- Stiffens one edge of a chair's canvas back and turns with it on a pivot screw.
- Datum: the screw's axis, which crosses the bar from its outer to its inner side.
- The canvas sleeve reaches from 132 mm below the datum to 198 mm above and is sewn to suit the bar. The bar slides in endwise.
- The M6 screw enters from the outer side, and its tip stops 16 mm in. It needs a lock nut, 10 mm across flats (9.78 mm at the least) and 7 mm high, with its nylon end toward the tip.
- The nut may not turn or drop out while the screw is started, as nobody can reach it inside the sleeve. Nothing may stand out on the inner side.
- Canvas pull: about 400 N inward, spread over the sleeve. The sitter adds 225 N rearward.
- Outdoor air, cloth sometimes damp.
- 6,000 a year.

The screw's tip fixes where the nut sits. With the tip 16 mm in and a nut 7 mm high, the nut's seat lies about 8 mm from the outer face. I make the bar 18 mm thick and cut a nest 10 mm deep from the inner side, so nut and tip both stay below the surface.

The nest is six-sided and 9.75 mm across, under the smallest nut, so each nut is tapped in and stays. Its corners are relieved for a 3 mm cutter. A 6.5 mm hole goes through.

Canvas pulling 1.2 N/mm on the 198 mm above the screw makes 24 N m. Hole, nest and rounded edges leave a section modulus of about 730 mm³, which makes 33 MPa. The sitter's 225 N, spread over the same 330 mm, adds 13 N m rearward; that way the modulus is about 1,560 mm³, which makes 9 MPa. At the rounded edge where both press, the beech sees some 40 MPa. Beech breaks at about 100 MPa dry and 65 MPa soaked, so the bar holds.

The bar is sawn from one moulded strip, 18 x 24 mm with 3 mm rounded edges that slide easily through the sleeve. At 338 mm long it shows 10 mm at the top for pulling it out. It is varnished.

The model, in FreeCAD:

```python
"""Back bar."""

from math import cos, radians, sin

import FreeCAD as App
import Part
from FreeCAD import Vector

bar_w, bar_deep, bar_r = 18, 24, 3
bar_top = 208
bar_bottom = -130
bolt_hole = 6.5
nut_flats = 10
nest_deep, nest_grip, nest_relief = 10, 0.25, 3  # the nut is tapped into a six-sided nest with relieved corners
nest_r = (nut_flats - nest_grip) / 2 / cos(radians(30))
relief_r = nest_r + nest_grip - nest_relief / 2

bar = Part.makeBox(
    bar_deep, bar_w, bar_top - bar_bottom, Vector(-bar_deep / 2, -bar_w / 2, bar_bottom)
)
upright = [e for e in bar.Edges if e.BoundBox.ZLength > 1]
bar = bar.makeFillet(bar_r, upright)
bolt = Part.makeCylinder(bolt_hole / 2, 2 * bar_w, Vector(0, -bar_w, 0), Vector(0, 1, 0))

corners = [
    Vector(nest_r * sin(radians(a)), -bar_w / 2, nest_r * cos(radians(a)))
    for a in range(0, 360, 60)
]
nest = Part.Face(Part.makePolygon(corners + corners[:1])).extrude(Vector(0, nest_deep, 0))
relief = Part.makeCylinder(
    nest_relief / 2, nest_deep, Vector(-relief_r, -bar_w / 2, 0), Vector(0, 1, 0)
)
reliefs = [relief.rotated(Vector(0, 0, 0), Vector(0, 1, 0), a) for a in range(30, 390, 60)]

result = bar.cut(bolt).cut(nest.multiFuse(reliefs).removeSplitter()).removeSplitter()
Part.show(result)
```
